Please design the post that holds a propeller motor above a wooden toy car.

Heights are from the post's foot, which stands on a 10 mm square wooden member level with the tops of the car's rails. A 6 mm dowel rises 10 mm from that member, on the post's axis. The motor lies on top with its shaft fore and aft. It is 15.1 mm thick between its flats, and a 1 mm adhesive pad goes under it. A nylon strap, 2.5 x 1 mm, is drawn round the motor and must pass through the post from side to side.

The shaft carries an 85 mm propeller, which turns above the rails and needs at least 10 mm of air over them. Total height of post, motor and propeller: 110 mm at most. Worst load: 20 N forwards at the shaft. We build 30,000 cars a year, each with one post.

Propeller clearance sets the height. The shaft must lie at least 42.5 + 10 = 52.5 mm up; pad and half the motor give 8.5 mm of that, so the post needs 44 mm. It is 45 mm, which leaves 11 mm under the blades and puts their upper tips at 96 mm.

It is sawn from 10 mm square pine strip, like the member it stands on, with the grain upright. The foot hole is 6 mm wide and 10.5 mm deep, so the dowel has 0.5 mm of glue room. At the end of that hole, the wall hit bends the wood with 20 x 43 = 860 N mm, about 5.6 MPa along the grain, which is low for pine. The 2 mm walls could still split round the dowel, and that needs a test.

The strap's hole is 3.2 mm, since the strap measures 2.7 mm across its corners. It lies 9 mm under the top, well clear of the dowel.

The model, in build123d:

```python
"""Mast. Grain along z, from its foot."""

import math
from build123d import *

STICK, STICK_R = 10, 0.5  # planed strip with eased edges
MAST_H = 45
TIE_HOLE = 3.2
TIE_HOLE_DOWN = 9  # under the mast's top
DOWEL_D = 6
DOWEL_L = 20
GLUE_ROOM = 0.5
DOWEL_LEAD = 0.3
DRILL_POINT = 118
MAST_HOLE_L = DOWEL_L - STICK + GLUE_ROOM


def strip(length, along):
    """A length of planed strip, about the origin of the plane that it runs square to."""
    with BuildPart() as stick:
        with BuildSketch(along):
            RectangleRounded(STICK, STICK, STICK_R)
        extrude(amount=length / 2, both=True)
    return stick.part


def dowel_hole(depth):
    """Drilled down from the origin, at full size to the depth."""
    r = DOWEL_D / 2
    point = r / math.tan(math.radians(DRILL_POINT / 2))
    with BuildPart() as hole:
        with BuildSketch(Plane.XZ):
            Polygon((0, 0), (0, -depth - point), (r, -depth), (r, -DOWEL_LEAD), (r + DOWEL_LEAD, 0), align=None)
        revolve()
    return hole.part


with BuildPart() as mast:
    add(strip(MAST_H, Plane.XY.offset(MAST_H / 2)))
    add(dowel_hole(MAST_HOLE_L), rotation=(180, 0, 0), mode=Mode.SUBTRACT)
    with Locations(Plane.XZ * Pos(0, MAST_H - TIE_HOLE_DOWN)):
        Hole(TIE_HOLE / 2)

result = mast.part
```
